Inside the rubber pad of a suction lifter, a stiff disc has to spread the stem's pull of 500 N. The stem comes from above with an 8 mm square shoulder. Its 6 mm round tail passes through the disc's centre and is riveted underneath to a 9 mm head.

The pad is 7 mm thick and is moulded round the disc, with an unbroken face below. A ring of 101 mm inside diameter holds the pad down while the disc rises 4.7 mm, so the rubber between them needs room to bend. The rubber must not peel off the disc. In the mould, six 5 mm pins press on its top at a radius of 23 mm, 60 degrees apart, and need solid metal. A 19 mm spring also stands on top. Site damp can reach the bare steel round the stem. Quantity: 100,000 a year.

I pierce and blank this disc from S235 strip, the cheapest way at this volume, then tumble it and plate it with zinc against the damp.

The diameter is 56 mm, which leaves 22.5 mm of rubber to bend inside the ring. The thickness is 2.5 mm. If all 500 N came in at the edge, half of it would act 17.8 mm from a diameter. Through two of the key holes that diameter has 37.8 mm of metal, so the stress is 4450 / (37.8 x 2.5²/6), about 113 MPa, under half the yield of 235 MPa.

Six 6 mm holes on a 19 mm radius let the rubber join above and below the disc, so it doesn't rely on the bond alone. They sit midway between the mould's pins, and their 6 mm of metal to the edge is ample for piercing. The centre hole is 6.2 mm, a free fit for the tail before riveting.

The model, in OpenSCAD:

```openscad
// Plate.

$fn = 96;

LOCATORS = 6;
PLATE_D = 56;
PLATE_T = 2.5;
PLATE_Z = 3;  // buried in the pad
KEY_D = 6;
KEY_R = 19;  // holes that the rubber keys through
TAIL_D = 6;
TAIL_PLAY = 0.2;

module plate() {
    translate([0, 0, PLATE_Z])
        linear_extrude(height = PLATE_T)
            difference() {
                circle(d = PLATE_D, $fn = 192);
                circle(d = TAIL_D + TAIL_PLAY);
                for (i = [0 : LOCATORS - 1])
                    rotate(180 / LOCATORS + i * 360 / LOCATORS)
                        translate([KEY_R, 0])
                            circle(d = KEY_D);
            }
}

plate();
```
